The main breaker of a power unit is set back behind a sheet beam, and this part holds its rail there. Measured from the beam's rear face and the breaker's axis, the back of a 60 mm upright length of 35 mm top-hat rail must lie 34 mm behind the beam, held by two M4 screws 25 mm apart on the axis. M3 screws come through the beam from the front at x ±60, z ±20. The breaker, 80 mm wide across the rail, reaches back through the beam to the rail, and a finger may push it back with 100 N.

A hat section bridges the breaker and reaches back to the rail in one piece. I laser cut and fold it from 2 mm 5052-H32, with a conversion coat.

The hat is 36 mm high outside, which puts the inner face of its crown at 34 mm, where the rail's back has to lie. It is 100 mm wide, so the walls stand 96 mm apart and clear the 80 mm breaker by 8 mm at each end. Its length matches the 60 mm rail.

The push bends the crown between the walls: 100 N x 98 mm / 4 = 2,450 N·mm. Across the two screw holes the section has 32.8 mm³, so the stress is 75 MPa, under half of yield.

All screws come from the front, so the feet have 4.2 mm holes for M3 clinch nuts and the crown two 5.4 mm holes for M4 ones.

The model, in OpenSCAD:

```openscad
// Main saddle.

$fn = 96;

CLINCH_3 = 4.2;
CLINCH_4 = 5.4;
T = 2;
BEND_R = 2;
FLANGE = 20;
INSET = 12;
RAIL_PITCH = 25;
MAIN_PITCH = [120, 40];
SADDLE_H = 36;
eps = 0.01;

function pair(pitch, middle = 0) = [middle - pitch / 2, middle + pitch / 2];

function four(pitches) = [for (a = pair(pitches[0]), b = pair(pitches[1])) [a, b]];

function arc(centre, r, from, to) =
    let (steps = $fn / 4)
    [for (i = [0 : steps]) centre + r * [cos(from + (to - from) * i / steps),
                                         sin(from + (to - from) * i / steps)]];

// Round holes at [x, z] places, from height y down through the sheet.
module holes(places, d, y, depth) {
    for (p = places)
        translate([p[0], y + eps, p[1]])
            rotate([90, 0, 0])
                cylinder(d = d, h = depth + 2 * eps);
}

// Half of the hat's section, from the middle of its top to the end of a foot.
module half_section(width, height) {
    end = width / 2 - T + FLANGE;
    outer_r = BEND_R + T;
    foot_bend = [width / 2 + BEND_R, outer_r];
    top_bend = [width / 2 - outer_r, height - outer_r];

    polygon(concat(
        [[end, 0], [end, T]],
        arc(foot_bend, BEND_R, 270, 180),
        arc(top_bend, outer_r, 0, 90),
        [[0, height], [0, height - T]],
        arc(top_bend, BEND_R, 90, 0),
        arc(foot_bend, outer_r, 180, 270)
    ));
}

// A hat section of chassis sheet along z, with its feet on y = 0.
module hat(width, height, length) {
    linear_extrude(height = length, center = true)
        union() {
            half_section(width, height);
            mirror([1, 0]) half_section(width, height);
        }
}

module saddle(pitches) {
    difference() {
        hat(pitches[0] - 2 * (INSET - T), SADDLE_H, pitches[1] + FLANGE);
        holes(four(pitches), CLINCH_3, T, T);
        holes([for (z = pair(RAIL_PITCH)) [0, z]], CLINCH_4, SADDLE_H, T);
    }
}

saddle(MAIN_PITCH);
```
